- Holds a camera behind a dome and tilts it 45 degrees up and down; dry. 40 a year.
- Datum: the tilt axis, x forward, y to port.
- Camera: 32 mm square board, 18 g, four 2.2 mm tapping screws on a 28 mm square, its back at x -6. A cable leaves the middle of the back.
- Port: a servo's horn, 8 wide and 3 thick, hangs down from the axis between y 22 and 25, with an M2.5 thread on the axis. The servo's face is at y 26.
- Starboard: a fixed arm with a bush for a 5 mm pin, its face at y -25.6, and an arc slot for a 3 mm stop pin 11 behind the axis.
- A fixed plate stands 28 behind the axis.
- The servo can push 0.35 N m against the stop.

It is a U: a 4 mm back and two cheeks 6 thick, 38 apart, so the 32 mm board sits with 3 to spare each side. On its way in it passes the head of the horn's screw, which stands 2.5 off the port cheek and leaves 0.5. The cheeks end at y 25 and -25, which just clears servo and bush. The back's corners swing at radius 23, inside the 28 to the plate.

The port cheek has a slot 8.25 wide and 3 deep, open at the bottom, so the cradle drops over the horn and the slot's walls take the torque. One M2.5 screw from inside holds it. A small hole in the other cheek lets a straight key reach that screw.

The starboard cheek has seats for two bonded pins. At the stop, 0.35 N m / 11 mm is 32 N, little for a seat 5 deep.

Four posts hold the camera off the back, and a 14 mm hole passes its cable. At 40 a year, PA12 is printed.

The part in FreeCAD (millimetres):

```python
"""Camera cradle."""

import FreeCAD as App
import Part
from FreeCAD import Vector

SHAFT_R = 2.5
STOP_R = 11
STOP_PIN_D = 3
CHEEK_IN = 19
CHEEK_OUT = 25
CHEEK_R = 14.5
CRADLE_BACK = -14
CAMERA_X = -6
CAMERA_PITCH = 28
HORN_Y = 22
HORN_W = 8
PIN_Y = -CHEEK_IN - 1
SMALL_PILOT = 1.7
X = Vector(1, 0, 0)
Y = Vector(0, 1, 0)

CAMERA_HOLES = [(u * CAMERA_PITCH / 2, v * CAMERA_PITCH / 2) for u in (1, -1) for v in (1, -1)]

corners = [(CRADLE_BACK, -18), (9, -CHEEK_R), (9, CHEEK_R), (CRADLE_BACK, 18)]
points = [Vector(x, -CHEEK_OUT, z) for x, z in corners]
profile = Part.Face(Part.makePolygon(points + points[:1]))
cradle = profile.extrude(Y * (2 * CHEEK_OUT))
for x, radius in ((CRADLE_BACK, 2), (9, 6)):
    edges = [e for e in cradle.Edges
             if abs(e.CenterOfMass.x - x) < 0.01 and abs(e.CenterOfMass.y) < 0.01
             and abs(e.Length - 2 * CHEEK_OUT) < 0.01]
    cradle = cradle.makeFillet(radius, edges)

cradle = cradle.cut(Part.makeBox(30, 2 * CHEEK_IN, 40, Vector(CRADLE_BACK + 4, -CHEEK_IN, -20)))

bosses = [Part.makeCylinder(2.6, 5, Vector(CAMERA_X - 5, y, z), X) for y, z in CAMERA_HOLES]
cradle = cradle.multiFuse(bosses).removeSplitter()

cuts = [Part.makeCylinder(SMALL_PILOT / 2, 10, Vector(CAMERA_X - 10, y, z), X) for y, z in CAMERA_HOLES]
cuts.append(Part.makeCylinder(7, 10, Vector(CRADLE_BACK - 5, 0, 0), X))  # cable way

# slot for the servo's horn, open at the bottom
r = (HORN_W + 0.25) / 2
arc = Part.Arc(Vector(-r, HORN_Y, 0), Vector(0, HORN_Y, r), Vector(r, HORN_Y, 0)).toShape()
sides = Part.makePolygon([
    Vector(r, HORN_Y, 0),
    Vector(r, HORN_Y, -30),
    Vector(-r, HORN_Y, -30),
    Vector(-r, HORN_Y, 0),
])
cuts.append(Part.Face(Part.Wire([arc] + sides.Edges)).extrude(Y * 5))

cuts.append(Part.makeCylinder(1.35, 4, Vector(0, CHEEK_IN, 0), Y))
for x, d in ((0, 2 * SHAFT_R), (-STOP_R, STOP_PIN_D)):  # seats for the bonded pins
    cuts.append(Part.makeCylinder(d / 2 + 0.05, 7, Vector(x, PIN_Y, 0), Y * -1))
# a straight key reaches the horn screw through here
cuts.append(Part.makeCylinder(2, 2, Vector(0, PIN_Y, 0), Y))

for tool in cuts:
    cradle = cradle.cut(tool)

result = cradle.removeSplitter()
Part.show(result)
```
